This part is the upright between the foot and the slewing bearing of a floor-mounted lifting arm. Heights are from its lower end; "back" is one fixed side.

- It joins a foot plate at 0 and a flange ring (bore 180, outside 320 mm) at 565 mm. The flange's nuts leave 240 mm across for the part.
- Four gussets, 330 mm high, meet it at 45° to the back; six ribs come down from the flange to 460 mm, one of them at the back.
- Inside, a bar 174 mm long hangs level at 471 to 475 mm and carries an air union. A hand must reach the hose just below it from the back.
- The opening's cover is 130 mm high, with two M5 screws 110 mm apart.
- An air fitting, M20 × 1.5, enters at the back at 280 mm.
- Bending: 10.3 kN·m, from every direction in turn, for 1.5 million lifts.

Because the bending comes from all sides, a round section is right. Pipe of 203 × 12 mm in S355, sawn to 565 mm, has a 179 mm bore, which clears the hanging bar by 2.5 mm at each end.

Fatigue at the welded gussets and ribs sets the wall. The full section sees ±32 MPa, a range of 63; with 8 mm it would be 90. The weld toes at the gusset and rib tips are ground as well.

The hand hole is 90 mm across, centred at 385 mm. Its top edge lies 41 mm under the bar, and the cover ends at 450 mm, 10 mm short of the rib. Beside the hole the nominal stress rises to about 50 MPa, and it peaks higher at the hole's edge, but that is plain metal away from the welds.

The 12 mm wall also takes the threads directly: two M5 for the cover and M20 × 1.5 for the air fitting, so no bosses are needed.

The model, in FreeCAD:

```python
"""Column tube. Its bending reverses as the arm slews: the welds run round the tips of gussets and ribs, and their toes are ground there."""

import FreeCAD as App
import Part
from FreeCAD import Vector

COLUMN_D, COLUMN_L = 203, 565
COLUMN_WALL = 12
INLET_H, GLAND_THREAD = 280, 20  # air inlet at the back of the column
HAND_HOLE = 90
COLUMN_HOLE_H = 385
COVER_PITCH = 110
CLEAR = 1  # the cutters stand proud of the tube


def blind(pipe_d, z, d, depth):
    start = Vector(0, pipe_d / 2 + CLEAR, z)
    return Part.makeCylinder(d / 2, depth + CLEAR, start, Vector(0, -1, 0))


def sleeve(outer, inner, length):
    ring = Part.makeCylinder(outer / 2, length)
    bore = Part.makeCylinder(inner / 2, length + 2 * CLEAR, Vector(0, 0, -CLEAR))
    return ring.cut(bore)


def cover_screws(z):
    return [z - COVER_PITCH / 2, z + COVER_PITCH / 2]


def hand_hole(pipe_d, wall, z):
    opening = blind(pipe_d, z, HAND_HOLE, HAND_HOLE / 2)
    return [opening] + [blind(pipe_d, h, 5, 2 * wall) for h in cover_screws(z)]


tube = sleeve(COLUMN_D, COLUMN_D - 2 * COLUMN_WALL, COLUMN_L)
for hole in hand_hole(COLUMN_D, COLUMN_WALL, COLUMN_HOLE_H):
    tube = tube.cut(hole)
tube = tube.cut(blind(COLUMN_D, INLET_H, GLAND_THREAD, 2 * COLUMN_WALL))

result = tube
Part.show(result)
```
